Each side frame of our tracked base is a channel, and its rear end needs a plate that carries the travel drive. Measure inboard from the track's middle and up from the drive's axis.

The channel is 160 mm wide outside with 6 mm walls, from 98 below to 87 above. Behind your plate, a 15 mm drive plate, 177 high, butts on it from 48.5 to 63.5 inboard. An 8 mm guard, 193 high outside, butts on it from 48.5 to 150. All are welded.

Three hoses pass forward, 123 inboard, at heights of -44, 0 and 44. Each needs 28 mm of room, and they should lay in from the side.

When a stone jams the track, the drive is pulled forward with 40 kN, centred on the track's middle. Wet clay gets everywhere. We need 400 a year.

The 40 kN pull splits evenly between the channel's walls, but it enters the plate 56 mm off centre. The outer wall's 20 kN therefore bends the plate over 133 mm. A section 200 mm high and 20 mm thick has 13,333 mm³, which gives 200 MPa if the plate works alone. At 15 mm it would be 355 MPa, the yield point of S355. So it is 20 mm S355, plasma-cut.

The outline is 238 × 200 mm. It stands 8 mm outside the outer wall and over 3 mm above and below the guard, which leaves ledges for fillet welds. Inboard it ends level with the guard at 150 mm.

The hoses get a notch 120 mm high, open at the inboard edge and reaching in to 96 mm. It stays clear of the highly bent part by the drive plate, and its inner corners are rounded to 10 mm.

The model, in CadQuery:

```python
"""End plate. Closes the channel and carries the drive; the buyer's hoses leave through its notch."""

import cadquery as cq

END_T, END_H, END_OUT, NOTCH_H, NOTCH_IN = 20, 200, 88, 120, 96
GUARD_IN = 150

notch = (
    cq.Workplane("XY", origin=(NOTCH_IN, 0, 0))
    .box(GUARD_IN, NOTCH_H, END_T, centered=(False, True, False))
)

plate = (
    cq.Workplane("XY", origin=(-END_OUT, 0, 0))
    .box(END_OUT + GUARD_IN, END_H, END_T, centered=(False, True, False))
    .cut(notch)
)
plate = plate.edges("|Z").filter(lambda e: abs(e.Center().x - NOTCH_IN) < 1).fillet(END_T / 2)
plate = plate.edges("|Z and (<X or >X)").fillet(2)

result = plate
```
